An aluminium beam sticks out 810 mm from a robot's carriage and should settle quickly when it stops. This piece stiffens it from below.

- Beam: 200 mm high, flat underside 40 mm wide, with an 8 mm T-slot along its middle that takes M6 slot nuts.
- The beam's section: 3,700 mm² and 16 × 10⁶ mm⁴.
- Raise its bending stiffness by at least a third where the piece runs.
- Available length: the whole overhang, but it must not touch the carriage or the fixed beam behind it.
- No more than 40 mm deep; fitted and removed from below.
- Add under 2 kg.

Metal works best far from the beam's middle, and steel counts three times as much as aluminium. A stock steel tube of 40 × 25 × 2 mm has about 234 mm², worth 710 mm² of aluminium, 112 mm below the middle. That adds 9.0 × 10⁶ mm⁴, or about 7.5 × 10⁶ once the neutral axis has shifted. It is more than a third, even allowing for the holes, for 1.4 kg.

The static load barely bends the beam, so this is bought for settling, not strength.

Sawn to 770 mm, it stops 2 mm short of the carriage. Four M6 screws, 230 mm apart, clamp its upper wall to the slot. Their heads sit inside the tube, so the lower wall has a 12 mm hole under each for the screw and driver. Sawing, drilling and a coat of paint are all the work it needs.

CAD program (CadQuery, mm):

```python
"""Spine. The origin is the middle of the tube's outer end; y runs toward the carriage, z up."""

import cadquery as cq

CHORD = 40
SPINE_H, SPINE_WALL, SPINE_Y0, SPINE_Y1 = 25, 2, -872, -102
SPINE_SCREW_Y = range(-830, -139, 230)
CLEAR = {3: 3.4, 4: 4.5, 5: 5.5, 6: 6.6, 8: 9, 10: 11, 12: 13.5, 16: 18}

length = SPINE_Y1 - SPINE_Y0
seats = [(0, y - SPINE_Y0) for y in SPINE_SCREW_Y]

bore = (
    cq.Workplane("XZ")
    .rect(CHORD - 2 * SPINE_WALL, SPINE_H - 2 * SPINE_WALL)
    .extrude(-length)
    .edges("|Y")
    .fillet(SPINE_WALL)
)
screw_holes = (
    cq.Workplane("XY")
    .workplane(offset=SPINE_H / 2 - SPINE_WALL)
    .pushPoints(seats)
    .circle(CLEAR[6] / 2)
    .extrude(SPINE_WALL)
)
access_holes = (  # screw and driver go in here
    cq.Workplane("XY")
    .workplane(offset=-SPINE_H / 2)
    .pushPoints(seats)
    .circle(12 / 2)
    .extrude(SPINE_WALL)
)

spine = (
    cq.Workplane("XZ")
    .rect(CHORD, SPINE_H)
    .extrude(-length)
    .edges("|Y")
    .fillet(2 * SPINE_WALL)
    .cut(bore)
    .cut(screw_holes)
    .cut(access_holes)
)

result = spine
```
